Needed: 2,000 piston rods a year for a hand-pumped ram that raises a crane's boom.

- The rod slides through a 32.1 mm guide with an O-ring and a wiper, both for 32 mm.
- Its lower end screws into a piston, M16 x 2, tapped 26 mm deep, and rests on the piston's flat top, 39 mm across.
- Its upper end turns on the plain shank of an M16 bolt between two lugs 34 mm apart. The bolt's axis is 517 mm above the piston's top.
- It pushes with 51 kN. Fully extended, the ram measures 1,095 mm between its end pins.
- The boom turns against the rod by some 64° as it rises.
- The exposed part meets damp, grit and knocks in a garage.

The seals fix the 32 mm diameter, so buckling is the first check. Even if the whole 1,095 mm were as slender as the rod, it would buckle only at 89 kN, against 51 kN.

Ground C45 bar has the finish that the seal needs, and 15 µm of hard chrome protects it from rust and grit. It stays unhardened, so both ends can be turned and drilled easily.

The push enters through the shoulder, not the thread: 51,000 N on about 554 mm² is 92 MPa. A 4 mm relief at the root of the 22 mm stud lets the shoulder seat fully.

At the top, a 16.5 mm cross hole makes the eye, so nothing has to be welded on. Its mouths are countersunk to 22 mm, which leaves 26.5 mm of bearing length and 120 MPa on the bolt. The end is a hemisphere around the hole, which lets the boom turn over it.

The part in OpenSCAD (millimetres):

```openscad
// Rod.

$fn = 96;

BASE_TUBE = 80;
BASE_WALL = 6;
SLIDER = 65;
BASE_HALF = BASE_TUBE / 2;
PLAY = BASE_HALF - BASE_WALL - SLIDER / 2;      // each side of a sliding tube
PLATE = 8;
CLOSE_HOLE = 16.5;                              // for the M16 bolts that bear on their plain shanks
CASTER_H = 115;
BASE_Z = CASTER_H + SLIDER / 2 - PLAY;
CROSS_X = 368;
LEAN = 16;
POST_LEN = 1104;
FOOT_Z = BASE_Z + BASE_HALF + PLATE;
PIVOT_UP = 56;
RAM_PIN_AT = 289;
RAM_PIN_OUT = 79;
BOOM_ANGLE = 41;
ROD_PIN_AT = 410;
ROD_D = 32;
STROKE = 460;
STROKE_LEFT = 8;
RAM_PLATE_Z = 25;
BODY_Z = RAM_PLATE_Z + PLATE;
SHOULDER = 44;                                  // heights in the valve base
FLOOR = 36;
TANK_LEN = 508;
SOCKET_DEEP = 16;                               // threaded socket of the top nut
NUT_SKIRT = 23;
NUT_Z = BODY_Z + SHOULDER + TANK_LEN - NUT_SKIRT;
CYLINDER_Z = BODY_Z + FLOOR;
PISTON_LEN = NUT_Z + SOCKET_DEEP - CYLINDER_Z - STROKE;
STUD_D = 16;
STUD_LEN = 22;
STUD_RELIEF = 4;
STUD_RELIEF_DEEP = 1.5;
COUNTERSINK_D = 22;

// A step x along and y across a member that rises at this angle in the side view.
function along(angle, x, y = 0) =
    [x * cos(angle) - y * sin(angle), 0, x * sin(angle) + y * cos(angle)];

POST_FOOT = [CROSS_X, 0, FOOT_Z];
PIVOT = POST_FOOT + along(90 + LEAN, POST_LEN) + [0, 0, PIVOT_UP];
RAM_PIN = POST_FOOT + along(90 + LEAN, RAM_PIN_AT, -RAM_PIN_OUT);
ROD_PIN = PIVOT + along(BOOM_ANGLE, ROD_PIN_AT);
RAM_LEN = norm(ROD_PIN - RAM_PIN);
PISTON_Z = CYLINDER_Z + STROKE - STROKE_LEFT;
ROD_LEN = RAM_LEN - PISTON_Z - PISTON_LEN;      // shoulder to eye

// Profile points of a male thread from its chamfered tip at z = 0 to the relief at its shoulder.
function threaded_neck(d, length, relief, deep) = [
    [d / 2 - deep, 0],
    [d / 2, deep],
    [d / 2, length - relief],
    [d / 2 - deep, length - relief],
    [d / 2 - deep, length]
];

module rod() {
    stud = [for (p = threaded_neck(STUD_D, STUD_LEN, STUD_RELIEF, STUD_RELIEF_DEEP)) p - [0, STUD_LEN]];
    dome = [for (a = [0 : 360 / $fn : 90]) [ROD_D / 2 * cos(a), ROD_LEN + ROD_D / 2 * sin(a)]];
    rotate_extrude()
        polygon(concat(
            [[0, -STUD_LEN]],
            stud,
            [[ROD_D / 2 - 0.5, 0], [ROD_D / 2, 1]],
            dome
        ));
}

// the eye, countersunk from both sides
module eye() {
    end = ROD_D / 2 + 2;
    flare = COUNTERSINK_D / 2 + 2;
    neck = end - (flare - CLOSE_HOLE / 2);
    translate([0, 0, ROD_LEN])
        rotate([90, 0, 0])
            rotate_extrude()
                polygon([
                    [0, -end],
                    [flare, -end],
                    [CLOSE_HOLE / 2, -neck],
                    [CLOSE_HOLE / 2, neck],
                    [flare, end],
                    [0, end]
                ]);
}

difference() {
    rod();
    eye();
}
```
